- Job: the load-bearing body of a small sample of light food conveyor belt. It takes the belt's pull and slides on the bed.
- Datum: the underside, z = 0, which runs dry on flat steel and round pulleys down to 60 mm diameter.
- Above it: a polyurethane rubber cover, 0.5 mm thick and 0.36 g, over the whole top face. Its outline is 31 x 20 mm with R0.5 corners, and the edges are flush all round. The belt runs along the 31 mm.
- Room: the top face no higher than z = 2.0 mm, where the cover begins; the whole belt is 2.5 mm thick. Mass under 1.6 g.
- Load: 20 N per mm of width along the belt, 400 N on this piece, at no more than 0.5% stretch. It must stay flat across the width.
- Buyers inspect the edge and pick at it.
- -25 to +90 °C.
- 5,000 a year.

Stretch decides this part. If half the polyester lies along the pull, three plies of 490, 490 and 350 g/m² hold 0.48 mm of solid warp. At 20 N/mm that is 42 MPa, so 0.5% stretch needs 8.3 GPa. Straight polyester yarn gives about 10; crimp takes some of that, so the stretch must be tested. A fourth 0.7 mm ply would reach 2.7 mm and break the height limit.

The two upper plies are 0.7 mm plain weave with a stiff monofilament weft for flatness. The 0.6 mm running ply is an impregnated twill with its weave left open, so that it slides. Polyurethane melted into the weave fuses them and adds no height: 2.0 mm in all.

The cloth is die-cut with the cover already on it, which makes the edges flush and binds the yarns before they are cut. A laser would brown the edge. The cut lays open five staggered rows of hollows in the weave, each 0.4 x 0.2 mm and 0.05 mm deep.

The model, in CadQuery:

```python
"""Carcass. Tension member: two plain-weave plies on an impregnated twill, which runs on the pulleys."""

import cadquery as cq

LENGTH = 31  # along the warp, the way the belt runs
WIDTH = 20  # along the weft
CORNER_R = 0.5
RUNNING_PLY_T = 0.6
PLY_T = 0.7  # middle and top ply
CARCASS_T = RUNNING_PLY_T + 2 * PLY_T  # the interlayers are melted into the weave and add no height
YARN_ROWS = 5
YARN_PITCH = 1
GAP_W, GAP_H, GAP_DEPTH = 0.4, 0.2, 0.05  # hollows of the weave, which the cut lays open between the yarn ends


def layer(thickness):
    """The outline that one stroke of the rule cuts through cover and carcass."""
    return cq.Workplane("XY").rect(LENGTH, WIDTH).extrude(thickness).edges("|Z").fillet(CORNER_R)


row_h = CARCASS_T / YARN_ROWS
carcass = layer(CARCASS_T)
for plane, origin, side_length in (
    ("XZ", (0, -WIDTH / 2, 0), LENGTH - 2 * CORNER_R),
    ("YZ", (LENGTH / 2, 0, 0), WIDTH - 2 * CORNER_R),
):
    yarns = round(side_length / YARN_PITCH)
    points = []
    for row in range(YARN_ROWS):
        count = yarns - row % 2
        points += [((i - (count - 1) / 2) * YARN_PITCH, (row + 0.5) * row_h) for i in range(count)]
    gaps = (
        cq.Workplane(plane, origin=origin)
        .pushPoints(points)
        .ellipse(GAP_W / 2, GAP_H / 2)
        .extrude(-GAP_DEPTH)
    )
    carcass = carcass.cut(gaps).cut(gaps.rotate((0, 0, 0), (0, 0, 1), 180))

result = carcass
```
